Water reaches a cannon's barrel from two sides and swirls, which breaks up the jet. This part has to take out the swirl just before the nozzle.

- It lies in a pocket of 50 mm diameter, between two rubber gaskets whose faces are 25.8 mm apart. The gaskets have a 46 mm bore and hold it by its rim.
- The bore before it is 46 mm; the one behind it is 46 mm at its mouth and narrows to 40 mm within 5 mm.
- Flow: 750 L/min of cold water, partly from ponds.
- It must take as little of the passage as it can, and come out for cleaning once the nozzle is off.
- Needed: 500 a year.

Six radial vanes run the full 25.8 mm and divide the stream, so that it cannot turn as a whole. They end on a hollow hub of 14 mm; carried to the centre, they would crowd into narrow wedges there.

Vanes, hub and rim are all 1.5 mm thick. The rim is 49.4 mm outside and 46.4 mm inside, so it slips into the pocket, rests on both gaskets and does not stand into the 46 mm stream. Vanes and hub cover about 205 of 1,691 mm², or 12 %, and the water passes at some 8 m/s. Rounds of 0.8 mm strengthen the vanes' roots.

PA12 does not corrode. Printed from powder, the thin vanes need neither tool nor draft, which suits 500 a year. The section is the same all along, and the piece is printed standing on its end.

CAD program (CadQuery, mm):

```python
"""Straightener."""

import math
import cadquery as cq

BARREL_END = 140
COUPLING_END = 169
COUPLING_BORE = 50
GASKET_SQUEEZED = 1.6
VANES, VANE_T, VANE_HUB = 6, 1.5, 14
COUPLING_SEAT = BARREL_END + GASKET_SQUEEZED
CORE_SEAT = COUPLING_END - GASKET_SQUEEZED
STRAIGHTENER_L = CORE_SEAT - COUPLING_SEAT     # it is clamped between the two gaskets

outside = COUPLING_BORE / 2 - 0.3

ring = cq.Workplane("XY").circle(outside).circle(outside - VANE_T).extrude(STRAIGHTENER_L)
hub = cq.Workplane("XY").circle(VANE_HUB / 2).circle(VANE_HUB / 2 - VANE_T).extrude(STRAIGHTENER_L)

# the vanes run from the middle of the hub's wall to the middle of the ring's
vanes = (
    cq.Workplane("XY")
    .polarArray((VANE_HUB - VANE_T) / 2, 0, 360, VANES)
    .box(outside - VANE_HUB / 2, VANE_T, STRAIGHTENER_L, centered=(False, True, False))
)

straightener = (
    ring.union(vanes)
    .union(hub)
    .edges("|Z")
    .filter(lambda e: VANE_HUB / 2 - 0.1 < math.hypot(e.Center().x, e.Center().y) < outside - 0.1)
    .fillet(0.8)
)

result = straightener
```
